The user's front hand steers a 6 kg trimmer by a loop that stands over its main tube. Take the main tube's axis as z = 0, with x across it and y along it.
- Two plastic sockets at x = ±80 receive the loop's ends: 19.5 mm at the mouth, z = −22, and closed at z = −41.
- A 4.2 mm tapping screw enters each socket from the +y side at z = −32 and must hold the loop.
- A bought foam sleeve, 19 mm bore and 30 mm outside, covers everything above the sockets.
- A gloved hand needs 110 mm of width inside the sleeve, and 50 mm of height above the handle's foot, which reaches z = 21.
- The hand pulls up with 120 N.
- Sweat, rain, sun; 60,000 a year.

The foam sleeve sets the outside at 19 mm; wall, curve and metal are mine to choose. I take 6063-T6 tube with a 1.5 mm wall. It doesn't rust under the wet foam and weighs about 90 g.

The legs stand at x = ±80 and the top lies at z = 98. Inside the sleeve that leaves 130 mm of width and 62 mm over the foot. Even if the top were a bar simply resting on its legs, 120 N would give 120 x 160 / 4 = 4,800 N mm, and over a section modulus of 335 mm³ that is 14 MPa.

Both corners have a 38 mm radius. The outer skin stretches there by 9.5 / 38 = 25 per cent, more than aged tube can take, so it is bent soft and then aged.

A 3.5 mm hole in one wall of each foot lets the screw cut its thread. Each screw carries 60 N, or up to 120 N when the hand pulls at one leg.

The part in CadQuery (millimetres):

```python
"""Loop tube."""

import cadquery as cq

LOOP_HALF = 80
LOOP_TOP = 98
LOOP_FOOT = -41
LOOP_R = 38
LOOP_D = 19
LOOP_WALL = 1.5
LOOP_PIN_Z = -32


def loop_path(foot):
    return (
        cq.Workplane("XZ")
        .moveTo(-LOOP_HALF, foot)
        .lineTo(-LOOP_HALF, LOOP_TOP - LOOP_R)
        .tangentArcPoint((-LOOP_HALF + LOOP_R, LOOP_TOP), relative=False)
        .lineTo(LOOP_HALF - LOOP_R, LOOP_TOP)
        .tangentArcPoint((LOOP_HALF, LOOP_TOP - LOOP_R), relative=False)
        .lineTo(LOOP_HALF, foot)
    )


def loop_sweep(d, bore, foot):
    path = loop_path(foot)
    return (
        cq.Workplane("XY", origin=(-LOOP_HALF, 0, foot))
        .circle(d / 2)
        .circle(bore / 2)
        .sweep(path)
    )


pin_holes = (
    cq.Workplane("ZX")
    .pushPoints([(LOOP_PIN_Z, x) for x in (LOOP_HALF, -LOOP_HALF)])
    .circle(3.5 / 2)
    .extrude(LOOP_D)
)

result = loop_sweep(LOOP_D, LOOP_D - 2 * LOOP_WALL, LOOP_FOOT).cut(pin_holes)
```
